- Lower half of the centre hull of a towed survey boat. 150 a year.
- Datum: keel plane z = 0; x runs aft from the front crossbar's axis.
- The deck shell is bonded on along a seam plane, 126 mm up at x = 0 and falling 1.4° aft. The hull's outline there runs from x = −639 to 549 and is 266 mm wide; the deck's bonding lip is 11 mm wide outside it.
- A vertical well tube, 214 mm bore, stands at x = 130 with its foot at z = 10. It must slide on its joint while the seam closes.
- A drain socket with a 17.8 mm barrel is bonded into the stern on the centreline, at z = 45.
- A 268 × 200 mm battery liner lies on the floor, centred at x = 396. Two battery strap anchors are bonded to the floor at x = 457, y = ±27.5.
- The 14.5 kg boat is set down on gravel. Sun, fresh and brackish water.

The shell must be watertight, stand sun and take glue. ASA does all three, and thermoforming needs only one cheap tool for 150 a year. The wall is 2.5 mm, drawn from thicker sheet.

The sides lean outward from keel to lip and the stern rakes 4.4° (3° from square to the seam, plus the seam's own 1.4°), so the shell comes off its form, square to the keel. An 11 mm lip matches the deck's and gives the glue a flat land.

The well's collar is formed in the same draw: 28 mm high, with 1° of draft. Its outside is 213 mm at the top, so it enters the 214 mm tube and laps it by 18 mm while still sliding. Routing out its floor opens the well to 206 mm.

The keel is flat from x = −200 to 252, where the boat rests, and rises 3° towards each end. An 18 mm hole takes the drain socket with 0.2 mm for glue.

The model, in build123d:

```python
"""Bottom."""

import math
from functools import cache
from build123d import *

DOWN = (Align.CENTER, Align.CENTER, Align.MAX)
DECK = 170  # the flat deck's height over the keel
BAR_PITCH = 260
STATIONS = (0.07, 0.16, 0.3, 0.45, 0.6, 0.75, 0.88, 1)
SKIN = 2.5
HULL_TAIL = 549
LIP_Z, LIP_RISE, LIP_WIDTH = 126, 1.4, 11  # the seam's height at the front crossbar, its slope in degrees
LIP_PLANE = Plane(Pos(0, 0, LIP_Z) * Rot(0, LIP_RISE, 0))
SHEER = (-639, (21, 45, 74, 102, 121, 131, 133, 127))
HULL_LINES = [  # height over the seam, nose, half-breadths
    (-145, -478, (10, 16, 25, 48, 88, 119, 119, 109)),
    (-108, -522, (10, 16, 27, 54, 94, 121, 123, 115)),
    (-71, -563, (10, 18, 33, 64, 102, 124, 127, 120)),
    (-34, -603, (13, 28, 50, 81, 111, 128, 130, 124)),
    (3, SHEER[0] - 3, SHEER[1]),
]
TRANSOM_RAKE = 3
KEEL_FLAT, RUN_ANGLE = (-200, 252), 3
HULL_CORNER = 14
HULL_BILGE = 8
LIP_ROOT = 2.5
WELL_X, WELL_BORE, WELL_EDGE = BAR_PITCH / 2, 206, 9  # the sheet is drawn over this edge
COLLAR_D, COLLAR_DEPTH, COLLAR_DRAFT = 208, 28, 1
WELL_TUBE, GLUE_GAP = (220, 3, 150), 0.2  # diameter, wall, length
DRAIN_Z = 45
DRAIN = dict(flange=40, flange_t=3, barrel=17.8, length=10, seat=15.7, seat_depth=1.2)
DRAIN_HOLE = DRAIN["barrel"] + GLUE_GAP


def hull_line(nose, breadths, tail, heights):
    """A fair curve from the port quarter round the bow to the starboard quarter."""
    side = [Vector(nose + u * u * (tail - nose), y, z) for u, y, z in zip(STATIONS, breadths, heights[1:])]
    points = [*(Vector(p.X, -p.Y, p.Z) for p in side[::-1]), Vector(nose, 0, heights[0]), *side]
    return Edge.make_spline(points, parameters=[*(-u for u in STATIONS[::-1]), 0, *STATIONS])


def level(z):
    return [z] * (len(STATIONS) + 1)


def inside(lines, wall, count):
    """Lines of the surface that lies one wall inside the loft through these."""
    if not wall:
        return lines
    skin = Shell.make_loft([Wire([line]) for line in lines]).face()
    inward = -wall * math.copysign(1, skin.normal_at(0.9, 0.5).Y * skin.position_at(0.9, 0.5).Y)
    around = [0.5 + 0.5 * math.copysign(abs(k / 14) ** 1.4, k) for k in range(-14, 15)]

    def point(u, v):
        n = skin.normal_at(u, v)
        return skin.position_at(u, v) + Vector(n.X, n.Y, 0) * (inward / (1 - n.Z**2))

    return [Edge.make_spline([point(u, k / (count - 1)) for u in around], parameters=around) for k in range(count)]


def shut(line, corner):
    """A hull line closed by the transom and its two round corners."""
    edges, ends = [line], []
    for start, way in ((line @ 0, line % 0), (line @ 1, line % 1)):
        apex = start + way * (corner / way.X)
        end = apex - Vector(0, math.copysign(corner, apex.Y), 0)
        edges.append(Edge.make_bezier(start, start + (apex - start) * 0.55, end + (apex - end) * 0.55, end))
        ends.append(end)
    return Wire([*edges, Edge.make_line(*ends)])


def planked(corner, *strakes):
    """The solid within lofts through each set of lines."""
    rings = [[shut(line, corner) for line in lines] for lines in strakes]
    sides = [face for lines in rings for face in Shell.make_loft(lines).faces()]
    return Solid(Shell([Face(rings[0][0]), *sides, Face(rings[-1][-1])]))


def creases(part, where=lambda p: True):
    """The sharp edges of a part whose middle passes the test."""
    faces = {}
    for face in part.faces():
        for edge in face.edges():
            faces.setdefault(edge, []).append(face)
    return [e for e, f in faces.items() if len(f) == 2 and where(e @ 0.5) and f[0].normal_at(e @ 0.5).dot(f[1].normal_at(e @ 0.5)) < 0.5]


def lip_outline(width=LIP_WIDTH):
    with BuildSketch() as outline:
        add(Face(shut(hull_line(*SHEER, HULL_TAIL - HULL_CORNER, level(0)), HULL_CORNER)))
        offset(amount=width)
    return outline.sketch


def seam_plate(low, high, width):
    """The outline of the hull's lip, of that width, between two heights over the seam."""
    with BuildPart() as plate:
        extrude(LIP_PLANE.offset(low) * lip_outline(width), amount=high - low, dir=LIP_PLANE.z_dir)
    return plate.part


def raked(height):
    return HULL_TAIL - HULL_CORNER - abs(height) * math.tan(math.radians(TRANSOM_RAKE))


def well_pocket(wall):
    """The hollow that is drawn into a skin at z = 0; with its floor routed out, it is the well's collar."""
    radius, height = COLLAR_D / 2 + wall, COLLAR_DEPTH + wall
    with BuildPart() as pocket:
        with Locations((0, 0, SKIN)):
            Cone(radius, radius + height * math.tan(math.radians(COLLAR_DRAFT)), height, align=DOWN)
        fillet(pocket.edges().sort_by(Axis.Z)[0], LIP_ROOT + wall)
    return pocket.part


def well_mouth(body, z):
    return creases(body, lambda p: (p - Vector(WELL_X, 0, z)).length < WELL_TUBE[0] / 2)


@cache
def bottom_body(wall=0):
    """The bottom's outer form under its lip, or with a wall the form that it is drawn over."""
    lines = [hull_line(nose, breadths, raked(z), level(z)) for z, nose, breadths in HULL_LINES]
    with BuildPart() as body:
        add(LIP_PLANE.location * planked(HULL_CORNER - wall, inside(lines, wall, 7)))
        with BuildSketch(Plane.XZ) as sea:  # a flat keel between a rising entry and a rising run
            rise = 500 * math.tan(math.radians(RUN_ANGLE))
            fore, aft = KEEL_FLAT
            Polygon((fore - 500, -50), (aft + 500, -50), (aft + 500, rise + wall), (aft, wall), (fore, wall), (fore - 500, rise + wall), align=None)
            fillet(sea.vertices().group_by(Axis.Y)[1], 400)
        extrude(amount=160, both=True, mode=Mode.SUBTRACT)
        fillet(creases(body.part, lambda p: p.Z < 40), HULL_BILGE - wall)
        add(seam_plate(wall - SKIN, 8 + wall, LIP_WIDTH + 4 * wall))
        fillet(creases(body.part, lambda p: abs(p.X - HULL_TAIL) < 6 and abs(p.Y) < 1), LIP_ROOT + wall)
        add(Pos(WELL_X, 0, 0) * Rot(180, 0, 0) * well_pocket(wall), mode=Mode.SUBTRACT)
        fillet(well_mouth(body.part, 0), WELL_EDGE - wall)
    return body.part


def circles(holes):
    with BuildSketch() as sketch:
        for x, y, d in holes:
            with Locations((x, y)):
                Circle(d / 2)
    return sketch.sketch


WELL_OPENING = (WELL_X, 0, WELL_BORE)


def transom_spot(body, ray):
    """The plane that touches the transom where a ray that runs aft leaves it."""
    point, normal = max(body.find_intersection_points(ray), key=lambda hit: hit[0].X)
    return Plane(point, (0, 1, 0), normal)


def drain_spot():
    return transom_spot(bottom_body(), Axis((0, 0, DRAIN_Z), (1, 0, 0)))


with BuildPart() as bottom:
    add(bottom_body())
    add(bottom_body(SKIN), mode=Mode.SUBTRACT)
    extrude(circles([WELL_OPENING]), amount=DECK, mode=Mode.SUBTRACT)
    with Locations(drain_spot()):
        Hole(DRAIN_HOLE / 2, 2 * SKIN)

result = bottom.part
```
